Behind the elbow of a robot arm is a service opening that needs a lid. Datum is the elbow axis.

The housing's rear face is flat, 62 behind the axis, with a 90 mm opening in it and four M4 threads, 88 apart in height and 84 across, centred on the axis. The housing's outline at that face is about 139 wide, from 67 above the axis to 72 below, and the lid should carry on its rounded shape. Motor plugs lie just inside, so leave as much depth as you can. When the elbow turns, the lid sweeps past the floor of the arm's fork, which comes as near as 109 to the axis.

It keeps out glue mist, carries no load, and a mechanic takes it off to unplug the motor. We need 60 a year.

The lid sweeps past a fixed floor, so its back is a barrel about the elbow axis. It reaches 91.3 behind the axis and is nowhere more than 95 from it, which leaves 14 mm to the fork.

That makes it 29.3 deep. With a 2.5 mm wall, 26.8 mm stays free for the plugs at mid-height.

Printed PA12 suits a double-curved shell without load at 60 a year: no mould, and the bosses come with it. It's painted to match the housing.

Four 11 mm bosses stand on the housing's flat face over its threads. The M4 heads lie sunk, on 5 mm of nylon, and a long key reaches them from behind.

A printed shell of this size can gape by a few tenths on the flat face, and a bare rim would let mist in. So a 2 mm bead of polyurethane sealant is laid round the rim, and sets with the lid screwed on. The housing's face is first wiped with petroleum jelly: the bead then stays on the lid, and the lid still comes off. The screws draw rim and bosses down onto the face, so the bead fills only the gaps, and what squeezes out is trimmed off. Neither sealant nor grease may be silicone: traces of it keep glue from sticking to the work.

The part in CadQuery (millimetres):

```python
"""Elbow cover. The elbow axis is Z, X points ahead and Y up; what loft_section calls high runs along the axis."""

import math
import cadquery as cq

COVER_WALL = 2.5
DRAFT = math.tan(math.radians(1.5))
ELBOW_ROWS = [(-92, -96, 92, -71, 71, 5.5, 0), (2, -96, 92, -71, 71, 5.5, 0), (42, -83, 96, -71, 71, 5, 0), (75, -49, 99, -70, 70, 3.6, 0), (120, -27, 102, -66, 66, 2.3, 0),
              (160, -22, 104, -62, 62, 2.1, 0), (177, -22, 104, -62, 62, 2.1, 0)]
ELBOW_ENDS = dict(start=(92, "z"))
COVER_BOSS, COVER_SEAT = 11, 5  # screw bosses in the covers
ELBOW_BACK = -62
ELBOW_BACK_SCREWS = (88, 84)


def loft_section(x, y0, y1, z0, z1, n, mid, slope):
    """The outline across X at x: y0 to y1 wide at height mid, z0 to z1 high. n: 2 an ellipse, 6 nearly square. Both halves lean in from mid by slope, the draft."""
    y, half, edges = (y0 + y1) / 2, (y1 - y0) / 2, []
    for high in (z1 - mid, z0 - mid):
        lean = min(slope * abs(high), 0.6 * half)
        turns = [k * math.pi / 400 for k in range(401)]
        rise = [abs(math.sin(t)) ** (2 / n) if 0 < k < 400 else 0 for k, t in enumerate(turns)]
        fine = [(y + (half - lean * r) * math.copysign(abs(math.cos(t)) ** (2 / n), math.cos(t)), mid + high * r) for t, r in zip(turns, rise)]
        run = [0]
        for a, b in zip(fine, fine[1:]):
            run.append(run[-1] + math.dist(a, b))
        points = [fine[0]]
        for k in range(1, 12):
            s = run[-1] * k / 12
            i = sum(r <= s for r in run) - 1
            points.append([a + (b - a) * (s - run[i]) / (run[i + 1] - run[i]) for a, b in zip(fine[i], fine[i + 1])])
        points.append(fine[-1])
        ways = [cq.Vector(0, -lean, way * high).normalized() * (run[-1] / 12) for way in (1, -1)]
        edges.append(cq.Edge.makeSpline([cq.Vector(x, *p) for p in points], tangents=ways, parameters=list(range(13)), scale=False))
    return cq.Wire.assembleEdges(edges)


def barrel_rows(row, depth, about):
    """Rows that close an end over depth, as a barrel about "y" or "z"."""
    x, y0, y1, z0, z1, n, mid = row
    y, out = (y0 + y1) / 2, []
    for f in (0.12, 0.2, 0.3, 0.4, 0.5, 0.6, 0.7, 0.8, 0.87, 0.93, 0.97, 0.99, 1):
        rim = (1 - (1 - f * f) ** (n / 2)) ** (1 / n)
        fy, fz = (rim, f) if about == "y" else (f, rim)
        out.append((x + depth * (1 - math.sqrt(1 - f * f)), y + (y0 - y) * fy, y + (y1 - y) * fy, mid + (z0 - mid) * fz, mid + (z1 - mid) * fz, n, mid))
    return out


def even_rows(rows):
    """Rows at even steps, on curves that pass through the given ones and never overshoot them."""
    steps = [math.hypot(b[0] - a[0], max(abs(v - u) for u, v in zip(a[1:5], b[1:5]))) for a, b in zip(rows, rows[1:])]
    rates = [[(v - u) / h for u, v in zip(a, b)] for a, b, h in zip(rows, rows[1:], steps)]
    slopes = [rates[0], *([2 * p * q / (p + q) if p * q > 0 else 0 for p, q in zip(a, b)] for a, b in zip(rates, rates[1:])), rates[-1]]
    out, count = [], min(max(round(sum(steps) / 15), 12), 48)
    for i in range(count):
        s, k = i * sum(steps) / (count - 1), 0
        while k < len(steps) - 1 and s > steps[k]:
            s, k = s - steps[k], k + 1
        t, h = s / steps[k], steps[k]
        out.append([(1 + 2 * t) * (1 - t) ** 2 * a + t * (1 - t) ** 2 * h * p + t * t * (3 - 2 * t) * b + t * t * (t - 1) * h * q for a, b, p, q in zip(rows[k], rows[k + 1], slopes[k], slopes[k + 1])])
    return out


def body(rows, wall=0, start=None, end=None):
    """A smooth solid along X through the rows; with a wall, the room inside it. start, end: (radius, "y" or "z") closes that end as a barrel."""
    def slope(k, i):
        a, b = rows[max(k - 1, 0)], rows[min(k + 1, len(rows) - 1)]
        return (b[i] - a[i]) / (b[0] - a[0])

    laid = [(r[0], *(r[i] + wall * math.hypot(1, slope(k, i)) * (1 if i % 2 else -1) for i in range(1, 5)), *r[5:]) for k, r in enumerate(rows)]
    for way, how in ((1, start), (-1, end)):
        first, *rest = laid[::way]
        first = (first[0] + way * (wall if how else -bool(wall)), *first[1:])
        laid = ((barrel_rows(first, way * (how[0] - wall), how[1]) if how else [first]) + rest)[::way]
    laid = even_rows(laid)
    near = [(laid[max(k - 1, 0)], laid[min(k + 1, len(laid) - 1)]) for k in range(len(laid))]
    steep = [min(math.hypot(1, max(abs(b[1] - a[1]), abs(b[2] - a[2])) / (b[0] - a[0])), 4) for a, b in near]
    return cq.Workplane(obj=cq.Solid.makeLoft([loft_section(*r, DRAFT * s) for r, s in zip(laid, steep)]))


CLEAR, COUNTERBORE = 4.5, 8  # M4


def elbow_rear(height=0):
    """The plane of the cover's rim, facing back, or one at a height behind it."""
    return cq.Workplane(cq.Plane((ELBOW_BACK - height, 0, 0), (0, 1, 0), (-1, 0, 0)))


def rods(diameter, low, high):
    """A rod at each screw, between two heights behind the rim."""
    return elbow_rear(low).rarray(*ELBOW_BACK_SCREWS, 2, 2).circle(diameter / 2).extrude(high - low)


# Its rim is sealed by a bead of polyurethane, which sets in place and isn't drawn.
hollow = body(ELBOW_ROWS, COVER_WALL, **ELBOW_ENDS).cut(rods(COVER_BOSS, -5, 60))

result = (
    body(ELBOW_ROWS, **ELBOW_ENDS)
    .intersect(elbow_rear().rect(400, 400).extrude(88))
    .cut(hollow)
    .cut(rods(COUNTERBORE, COVER_SEAT, COVER_SEAT + 40))
    .cut(rods(CLEAR, -1, COVER_SEAT))
)
```
